Inside a robot's gripper a motor turns a steel lead screw, and this nut moves along it to swing both fingers.

Datum: the screw's axis.
- Screw: M8 × 1.25, up to 130 rpm, 22.6 mm of travel.
- Two hardened 4 mm pins cross the nut, 10 above and 10 below the axis. They must sit fast in it. They drive the finger links and slide in slots beside them, which keep the nut from turning.
- The links run 7.5 to either side of the axis, so the nut has to pass between them.
- Room: 20 along the screw, 25 above and below the axis.
- Force: 3.1 kN along the screw, half on each pin, at every full grip.
- Little grease, some dust. 20 a year.

Slow sliding under high load with little grease calls for bronze on steel, so the whole block is phosphor bronze and needs no insert. It is milled from bar.

Along the screw it is 12 long, which gives 9.6 turns of thread. 3.1 kN then presses the flanks with about 21 MPa.

The width of 14.6 leaves 0.2 mm to the finger links on each side and supports the pins as close to the links as it can. The pin holes are reamed to 3.98, so the dowels stay put without screws.

Between thread and pin hole 4 mm of metal remain. Beyond the pins there are 2.5 mm, which makes the nut 29 high. It has no guide of its own, because the pins in their slots already stop it turning.

CAD program (CadQuery, mm):

```python
"""Gripper nut. The origin lies on the screw's axis, at the middle of the nut; x runs along the screw, y is up and the pins lie along z."""

import cadquery as cq

INNER_PIVOT = (428, 28)
CRANK = 18
PIN_SEATS = {4: 3.98, 5: 4.97, 8: 7.97}  # reamed tight for hardened dowels
FINGER_IN = 7.5

pin_y = INNER_PIVOT[1] - CRANK

nut = (
    cq.Workplane("XY")
    .box(12, 2 * pin_y + 9, 2 * FINGER_IN - 0.4)
    .edges("|X")
    .fillet(1)
    .faces(">X")
    .workplane(origin=(0, 0, 0))
    .hole(8)
    .faces(">Z")
    .workplane(origin=(0, 0, 0))
    .pushPoints([(0, pin_y), (0, -pin_y)])
    .hole(PIN_SEATS[4])
)

result = nut
```
